Two tapered roller bearings carry a slow hollow spindle, and one part must hold both cups in line and bolt into a welded housing as a finished unit. Measure from the milled seat on the housing's front plate, which is 20 mm thick and has a 320 mm bore, a 384 mm recess 1 mm deep and twelve M12 threads on a 350 mm circle, the first 15 degrees from level. The front cup is 280 mm across and 39 wide, with its back 36 mm behind the seat; the rear cup is 260 across and 34 wide, with its back 158 mm behind. The cups' inner edges at their backs measure 250 and 229 mm. The front cap has a 280 mm spigot and six M8 screws on 300 mm, 21 mm ahead of the seat. The rear cap carries the drive, and has a 318 mm recess and twelve M8 screws on 290 mm, at the same angles as the M12 threads; the end it covers is 209 mm behind. Payload loads the bearings with 20 and 15 kN in opposite directions. Both need greasing from outside, the rear one through a 90 x 32 mm slot in the housing's right wall, seen from the front; the wall's outer face is 250 mm from the axis, and the slot's middle lies 216 mm behind the seat and 157 mm below the axis. Build 40 a year.

Both cups must share one axis, so the tube is turned from S355 hollow bar and its two seats are ground in one holding, true to the pilot and flange. The housing then needs no bearing bores.

A 380 mm flange, 21 mm thick, sits in the recess, and a 319.8 mm pilot centres it. Behind the pilot the body drops to 317.8 mm, so it slides in freely. The rear cap and the rear grease nipple, which stands 11 mm proud, would not pass the bore, so they are fitted once the tube is in.

Each cup's back rests on its own shoulder. The bore is 260 mm behind the front cup and 240 mm behind the rear one, which leaves a lip of about 5 mm on each cup to draw it out by. Grooves beside the shoulders let the grinding wheel run out.

At the rear the wall is 29 mm thick, enough for the M8 threads. A grease hole enters 11 mm from each end, between that end and the cup, so fresh grease has to pass through the rollers.

CAD program (CadQuery, mm):

```python
"""Bearing tube. z = 0 is its front end, 21 mm ahead of the brief's seat; z runs to the rear, x to the right as seen from the front, and y down."""

from math import cos, radians, sin, tan
import cadquery as cq

PITCH = {4: 0.7, 6: 1, 8: 1.25, 10: 1.5, 12: 1.75, 16: 2, 20: 2.5}  # ISO 261, coarse
CORE = {4: 3.3, 6: 5, 8: 6.8, 10: 8.5, 12: 10.2, 16: 14, 20: 17.5}  # tap drills
CLEAR = {4: 4.5, 6: 6.6, 8: 9, 10: 11, 12: 13.5, 16: 17.5}  # ISO 273, medium
LEAD_IN = 1
FRONT_T = 20
FRONT_BEARING = (200, 280, 51, 39, 250, 270)  # 32940: bore, outside, width, cup's width, ends of the raceway
REAR_BEARING = (190, 260, 45, 34, 229, 250)  # 32938
TUBE_D, TUBE_BODY_D, TUBE_BORE, TUBE_Y, TUBE_L, CONE_SET = 320, 318, 240, -20, 230, 6  # a cartridge, finished before it is bolted in
CUP_STEP_D, CUP_STEP_L = 260, 10  # behind the 32940's cup: clears its cage and leaves a lip to draw it by
TUBE_FLANGE_D = 380
TUBE_CIRCLE = 350
TUBE_SEAT_DEPTH = 1
TUBE_PLAY = 0.2
TUBE_FLANGE_T, TUBE_PILOT_END = TUBE_SEAT_DEPTH - TUBE_Y, FRONT_T - TUBE_Y
NIPPLE_AT, NIPPLE_ANGLE, NIPPLE_THREAD = 11, 33, 10  # one between each seal and its bearing; the rear one points at the slot
CAP_CIRCLE = 300
CAP_THREAD = 16
REAR_CAP_CIRCLE = 290
RELIEF_W, RELIEF_DEPTH = 3, 0.5  # run-out for the grinding wheel


def polar(r, angle):
    return r * cos(radians(angle)), r * sin(radians(angle))


def turned(*corners):
    """Round piece from the corners of its half section: (diameter, z)."""
    return cq.Workplane("XZ").polyline([(d / 2, z) for d, z in corners]).close().revolve(360, (0, 0, 0), (0, 1, 0))


def core_depth(size, depth):
    """How deep the tap drill goes for a blind thread."""
    return depth + 3 * PITCH[size]


def point(d):
    """Height of a 118 degree drill point."""
    return d / 2 / tan(radians(59))


def tapped(size, depth, places):
    core, end = CORE[size], core_depth(size, depth)
    hole = turned((0, 0), (size, 0), (size, -depth), (core, -depth), (core, -end), (0, -end - point(core))).val()
    return places.eachpoint(lambda loc: hole.moved(loc), useLocalCoordinates=True)


NIPPLE_SEATS = [(TUBE_FLANGE_D, FRONT_BEARING[1], NIPPLE_AT), (TUBE_BODY_D - TUBE_PLAY, REAR_BEARING[1], TUBE_L - NIPPLE_AT)]  # outside, inside, z
FRONT_SEAT, REAR_SEAT = CONE_SET + FRONT_BEARING[2], TUBE_L - CONE_SET - REAR_BEARING[2]
CUP_STEP_END = FRONT_SEAT + CUP_STEP_L

front, rear, pilot, body = FRONT_BEARING[1], REAR_BEARING[1], TUBE_D - TUBE_PLAY, TUBE_BODY_D - TUBE_PLAY
front_relief, rear_relief = front + 2 * RELIEF_DEPTH, rear + 2 * RELIEF_DEPTH

tube = turned(
    (front, 0), (TUBE_FLANGE_D, 0), (TUBE_FLANGE_D, TUBE_FLANGE_T), (pilot, TUBE_FLANGE_T), (pilot, TUBE_PILOT_END), (body, TUBE_PILOT_END + 3),
    (body, TUBE_L), (rear, TUBE_L), (rear, REAR_SEAT + RELIEF_W), (rear_relief, REAR_SEAT + RELIEF_W), (rear_relief, REAR_SEAT),
    (TUBE_BORE, REAR_SEAT), (TUBE_BORE, CUP_STEP_END), (CUP_STEP_D, CUP_STEP_END), (CUP_STEP_D, FRONT_SEAT),
    (front_relief, FRONT_SEAT), (front_relief, FRONT_SEAT - RELIEF_W), (front, FRONT_SEAT - RELIEF_W),
)
tube = (
    tube
    .faces("<Z").edges().chamfer(LEAD_IN)
    .faces(">Z").edges(cq.selectors.RadiusNthSelector(0)).chamfer(LEAD_IN)
    .faces(">Z").edges(cq.selectors.RadiusNthSelector(-1)).chamfer(0.5)
    .edges(cq.selectors.RadiusNthSelector(-1)).edges(">Z").chamfer(0.5)  # rear of the flange
)

front_end = cq.Plane(origin=(0, 0, 0), xDir=(1, 0, 0), normal=(0, 0, -1))
rear_end = cq.Plane(origin=(0, 0, TUBE_L), xDir=(1, 0, 0), normal=(0, 0, 1))
tube = tube.cut(cq.Workplane(front_end).polarArray(TUBE_CIRCLE / 2, 15, 360, 12).circle(CLEAR[12] / 2).extrude(-TUBE_FLANGE_T))
tube = tube.cut(tapped(8, CAP_THREAD, cq.Workplane(front_end).polarArray(CAP_CIRCLE / 2, 0, 360, 6)))
tube = tube.cut(tapped(8, CAP_THREAD, cq.Workplane(rear_end).polarArray(REAR_CAP_CIRCLE / 2, 15, 360, 12)))

for outside, inside, z in NIPPLE_SEATS:
    nipple = cq.Plane(origin=(*polar(outside / 2, NIPPLE_ANGLE), z), xDir=(0, 0, 1), normal=(*polar(1, NIPPLE_ANGLE), 0))
    tube = tube.cut(cq.Workplane(nipple).circle(7 / 2).extrude(-((outside - inside) / 2 + 1)))
    tube = tube.cut(cq.Workplane(nipple).circle(8 / 2).extrude(-NIPPLE_THREAD))

result = tube
```
